Please design the floor of a greenhouse robot's equipment body; we need 60 a year. It lies on two rails. Their tops are z = 0, and x and y count from the robot's centre, with y to the rear.

- M5 slot nuts in the rails: x = ±182, y = -70, 100, 255 and 315. The last two pairs also clamp the arm's frame on top.
- M4 screws of the units: (±92, -25) for a 1.5 kg computer, (-112 and 12, 110), (20 and 124, 70), (-117 and -3, 170).
- A sheet shell is lowered over the floor. Inside it is 382 wide and runs from y = -116 to 438. Two M4 screws through its front wall, at x = ±60, z = 19, must find threads.
- Screws below, with heads up to 11.2 across, must stay reachable: (±164, -80, 80 and 320) and (±55, 320).
- Leads rise at (70, 150) inside a sponge ring, 48 inside and 72 outside.

The floor spreads light units over two rails and gives the shell something to screw to. One sheet does both: 5052 aluminium, 3 mm thick, laser-cut and bent twice.

It is 380 mm wide and 552 long, so the shell passes with 1 mm at each side. Both ends turn up 30 mm. The front flange touches the shell's wall and holds its two M4 clinch nuts. The rear one stiffens the edge and stays 2 mm short of the shell, which can then drop on without forcing.

The units' screws also go into clinch nuts, so nobody has to hold a nut underneath. The rail screws pass 5.5 mm holes, with 5.25 mm of metal left to the edge.

Eight 12.5 mm holes let the screws below be driven with the floor in place. The two at x = ±55 don't lie over a rail, and left open they let splashed water up to the units from the gap beneath. So two rubber plugs for 12.5 mm holes in 3 mm sheet go on the parts list. They are pressed in from above once the screws are tight, and pull out again when the screws must be reached. The leads' hole is 52 mm, so its edge lands on the sponge ring.

CAD program (build123d, mm):

```python
"""Body floor. z counts from the ground, so the rails' tops, z = 0 in the brief, lie at 410 here."""

from build123d import *

HULL_TOP = 392
LEDGE_Y = 308
LEDGE_SCREW_X = 55
SHEET = 2  # the shell's wall, and the deck under the rails
DECK_Z = HULL_TOP + SHEET
GASKET_END = 24
RAIL_X = 164
RAIL_H = 16
SLOT_OFFSET = 18
RAIL_SCREW_Y = (-320, -80, 80, 320)  # of the screws that hold the rails; those at -320 lie ahead of this floor
RAIL_TOP = DECK_Z + RAIL_H
SLOT_X = RAIL_X + SLOT_OFFSET
TRUNK_HOLE = 40
TRUNK_AT = (70, 150)
CHOPPER = (100, 44, 30)
CHOPPER_AT = {"wheels": (0, -120), "arm": (-60, 170)}
FOOT_REACH = 7
FLOOR_T, FLOOR_PLAY = 3, 2  # the shell is screwed to the floor's front flange, and has this play at the rear one
BODY_X = 191
BODY_Z = RAIL_TOP + FLOOR_T
BODY_FRONT = -118
BODY_REAR = 440
BODY_SCREW_X, BODY_SCREW_Z, BODY_FLANGE, FLOOR_SCREW_Y = (-60, 60), 429, 30, (-70, 100)
COMPUTER, COMPUTER_AT, SWITCH, SWITCH_AT = (170, 130, 62), (0, -25), (110, 60, 30), (-50, 110)
STRIP, STRIP_AT = (90, 30, 36), (72, 70)
ARM_Y = 285
FRAME_SCREW_Y = (-30, 30)
CLEAR = {2.5: 2.9, 3: 3.4, 4: 4.5, 5: 5.5, 6: 6.6, 8: 9}
CLINCH = {3: (4.2, 6.3, 1.5), 4: (5.4, 7.9, 2), 5: (6.4, 8.7, 2), 6: (8.7, 11, 4)}  # shank, body, height
DRIVER_WAY = 12.5  # a hole through which a countersunk M5 is set
DOWN = (Align.CENTER, Align.CENTER, Align.MAX)


def corners(x, y, at=(0, 0)):
    return [(at[0] + i * x, at[1] + j * y) for i in (-1, 1) for j in (-1, 1)]


def on(plane, points):
    return [plane.location * Pos(*point) for point in points]


def level(z, points, down=False):
    return [Pos(x, y, z) * Rot(180 * down, 0, 0) for x, y in points]


def outline(points):
    """A face through corners (u, v) or (u, v, radius)."""
    with BuildSketch(mode=Mode.PRIVATE) as sketch:
        Polygon(*[p[:2] for p in points], align=None)
        for u, v, radius in [p for p in points if len(p) > 2]:
            fillet(sketch.vertices().sort_by_distance((u, v, 0))[0], radius)
    face = sketch.face()
    return face if face.normal_at().Z > 0 else -face


def folded(points, thick, radius=None):
    """The section of a bent sheet: points run along one face, and the metal lies to their left."""
    points, radius = [Vector(p) for p in points], radius or thick
    ways = [(b - a).normalized() for a, b in zip(points, points[1:])]
    near, far = [], []
    for point, before, after in zip(points, ways[:1] + ways, ways + ways[-1:]):
        turn, left = before.cross(after).Z, Vector(-before.Y - after.Y, before.X + after.X)
        other = point + left * (thick / (1 + before.dot(after)))
        radii = [()] * 2 if abs(turn) < 1e-6 else [(radius + thick * (turn > 0),), (radius + thick * (turn < 0),)]
        near.append((point.X, point.Y, *radii[0]))
        far.append((other.X, other.Y, *radii[1]))
    return outline(near + far[::-1])


def holes(places, d, depth, above=0):
    """Plain holes that run from each place against its z."""
    with BuildPart(mode=Mode.PRIVATE) as hole:
        with Locations((0, 0, above)):
            Cylinder(d / 2, depth + above, align=DOWN)
    return [place * hole.part for place in places]


def wall(y):
    """A plane across the robot at y with coordinates (x, z); it faces the front."""
    return Plane.XZ.offset(-y)


def cut(solids):
    add(solids, mode=Mode.SUBTRACT)


def feet(size, at):
    return [(at[0] + side * (size[0] / 2 + FOOT_REACH), at[1]) for side in (-1, 1)]


RAIL_SCREWS = [(side * RAIL_X, y) for side in (1, -1) for y in RAIL_SCREW_Y]
LEDGE_SCREWS = corners(LEDGE_SCREW_X, LEDGE_Y + GASKET_END / 2)
BODY_SCREWS = [(x, BODY_SCREW_Z) for x in BODY_SCREW_X]
FRAME_FEET = [(side * SLOT_X, y) for side in (-1, 1) for y in FRAME_SCREW_Y]
FLOOR_SCREWS = [(side * SLOT_X, y) for side in (-1, 1) for y in FLOOR_SCREW_Y]
BODY_FEET = feet(COMPUTER, COMPUTER_AT) + feet(SWITCH, SWITCH_AT) + feet(STRIP, STRIP_AT) + feet(CHOPPER, CHOPPER_AT["arm"])

front, rear, top = BODY_FRONT + SHEET, BODY_REAR - SHEET - FLOOR_PLAY, RAIL_TOP + BODY_FLANGE
with BuildPart() as floor:
    extrude(Plane.YZ * folded([(front, top), (front, RAIL_TOP), (rear, RAIL_TOP), (rear, top)], FLOOR_T), BODY_X - 1, both=True)
    cut(holes(on(wall(front), BODY_SCREWS), CLINCH[4][0], FLOOR_T))
    cut(holes(level(BODY_Z, FLOOR_SCREWS + [(x, ARM_Y + y) for x, y in FRAME_FEET]), CLEAR[5], FLOOR_T))
    cut(holes(level(BODY_Z, BODY_FEET), CLINCH[4][0], FLOOR_T))
    cut(holes(level(BODY_Z, [TRUNK_AT]), TRUNK_HOLE + 12, FLOOR_T))
    cut(holes(level(BODY_Z, [(x, y) for x, y in RAIL_SCREWS + LEDGE_SCREWS if y > front]), DRIVER_WAY, FLOOR_T))  # rubber plugs close the two that don't lie over a rail

result = floor.part
```
